A small radio-controlled snow plough has a welded steel frame. Two side members run its whole length and carry everything else. Design the side member.

Positions are measured from its rear end:
- A tail plate lies on the rear end at 0, and a stop pad on the front end at 1,096 mm.
- Cross members, 40 mm square, butt against the inner side at 24, 856 and 1,072 mm.
- Flat 5 mm drive plates lie on the outer side, centred at 111 and 991 mm. They carry the wheels.
- Two 3 mm bulkheads meet the underside at 337 and 766 mm.
- M6 studs for the battery's straps stand on top at 451 and 731 mm.
- On the right-hand member only, a 60 mm wide bracket for the charging socket is welded to the outer side, centred at 519 mm.
- Worst bending is 250 N m, when the blade's lift pulls at its limit against a stuck blade. The frame also twists on uneven ground.
- Slush and road salt outside.
- 400 a year.

Plates, cross members and studs all want flat faces at right angles, and uneven ground twists the frame. A closed square section gives both; an open channel of the same weight would twist far more. I use 40 × 40 × 2 mm tube in S235, which welds easily to its neighbours and matches the 40 mm cross members, so their faces lie flush.

Its section modulus is about 3,470 mm³, so 250 N m gives 250,000/3,470 = 72 MPa, less than a third of the yield stress. That leaves room for the welds and for bumps.

The tube is sawn square to 1,096.3 mm and has no holes. The tail plate and the stop pad close its ends but for a 6 mm vent in the pad, and paint protects the outside. A sawn length needs no tooling.

CAD program (CadQuery, mm):

```python
"""Long tube."""

import cadquery as cq

SKIN = 1.2
SHEET = 2
TUBE, TUBE_WALL, TUBE_CORNER = 40, 2, 4  # square tube of the frames
TAIL_X = -555
LONG_FRONT = 545
TAIL_FACE = TAIL_X + SKIN + 0.5
LONG_REAR = TAIL_FACE + SHEET


def square_bar(size, corner, length):
    return cq.Workplane("XY").rect(size, size).extrude(length).edges("|Z").fillet(corner)


length = LONG_FRONT - LONG_REAR
bore = square_bar(TUBE - 2 * TUBE_WALL, TUBE_CORNER - TUBE_WALL, length)

result = square_bar(TUBE, TUBE_CORNER, length).cut(bore)
```
